- Keeps the outer rings of two ball bearings in an aluminium plate once heat has loosened their press fit, above about 60 °C.
- Both rings lie flush with the plate's flat face, which is the datum.
- Ring A: 62 mm outside, 51.5 mm inside. Ring B: 42 mm outside, 35 mm inside. Their axes are 70 mm apart.
- The balls, cages and inner rings inside them must stay free.
- The plate can be tapped between and around the rings.
- A gear on B's axis turns 4 mm off the face, or 7 mm off it within 39 mm of that axis. Its teeth reach 50.6 mm from the axis.
- Spur gears only, so there is little thrust. Hot engine oil.
- 40,000 a year.

One flat piece can hold both rings, because they lie flush in the same face. It is blanked and pierced in one stroke from 2 mm S355 sheet, then phosphated.

Over ring A the edge is an arc of 27.5 mm radius, which laps the ring by 3.5 mm and stays clear of the cage. It runs round a little more than half the ring, so the ring cannot tip out. Over ring B an 18 mm arc laps by 3 mm.

Three 6.6 mm holes take M6 screws, 41.5 mm from A's axis. One sits in the 18 mm of plate between the rings, where it clamps close to both. A low button head of 3.3 mm there reaches 5.3 mm off the face, inside the 7 mm that the gear leaves. The other two heads stand 60 mm or more from B's axis, outside the gear.

The part in CadQuery (millimetres):

```python
"""Bearing tab.

The origin lies on ring A's axis (INPUT); ring B is at OUTPUT. The top face, z = 2, lies on the plate, and z points into the plate.
"""

from math import acos, atan2, cos, degrees, radians, sin
import cadquery as cq


def polar(radius, angle):
    return cq.Vector(radius * cos(radians(angle)), radius * sin(radians(angle)))


def heading(way):
    return degrees(atan2(way.y, way.x))


CENTRES, SHAFT_LINE = 70, 136
INPUT = cq.Vector(0, 0)
OUTPUT = polar(CENTRES, SHAFT_LINE)
SCREW_HOLE = 6.6
TAB_SCREWS = [polar(41.5, angle) for angle in (135, 202, 303)]
SHEET = 2


def belt(wheels):
    """The outline of a belt that runs anticlockwise round wheels (x, y, radius); a negative radius makes a hollow."""
    runs = []
    for (x0, y0, r0), (x1, y1, r1) in zip(wheels, wheels[1:] + wheels[:1]):
        way = cq.Vector(x1 - x0, y1 - y0)
        out = polar(1, heading(way) - degrees(acos((r0 - r1) / way.Length)))
        runs.append((cq.Vector(x0, y0) + out * r0, cq.Vector(x1, y1) + out * r1))
    outline = cq.Workplane("XY").moveTo(runs[0][0].x, runs[0][0].y)
    for (_, end), (following, _) in zip(runs, runs[1:] + runs[:1]):
        outline = outline.lineTo(end.x, end.y).tangentArcPoint(
            (following.x, following.y), relative=False
        )
    return outline.close()


def wheel(centre, radius):
    return (centre.x, centre.y, radius)


def bearing_tab_outline():
    """It laps over the outer rings of both shaft bearings"""
    left, low = (wheel(at, 7) for at in TAB_SCREWS[1:])
    over_input = [wheel(polar(30.7, 312), 3), wheel(INPUT, -27.5), wheel(polar(30.7, 118), 3)]
    over_output = [wheel(OUTPUT + polar(21.2, -10), 3), wheel(OUTPUT, -18), wheel(OUTPUT + polar(21.2, -80), 3)]
    return [left, wheel(INPUT, 39), low, *over_input, *over_output]


tab = (
    belt(bearing_tab_outline())
    .extrude(SHEET)
    .faces(">Z")
    .workplane(origin=(0, 0, 0))
    .pushPoints([(at.x, at.y) for at in TAB_SCREWS])
    .hole(SCREW_HOLE)
)

result = tab
```
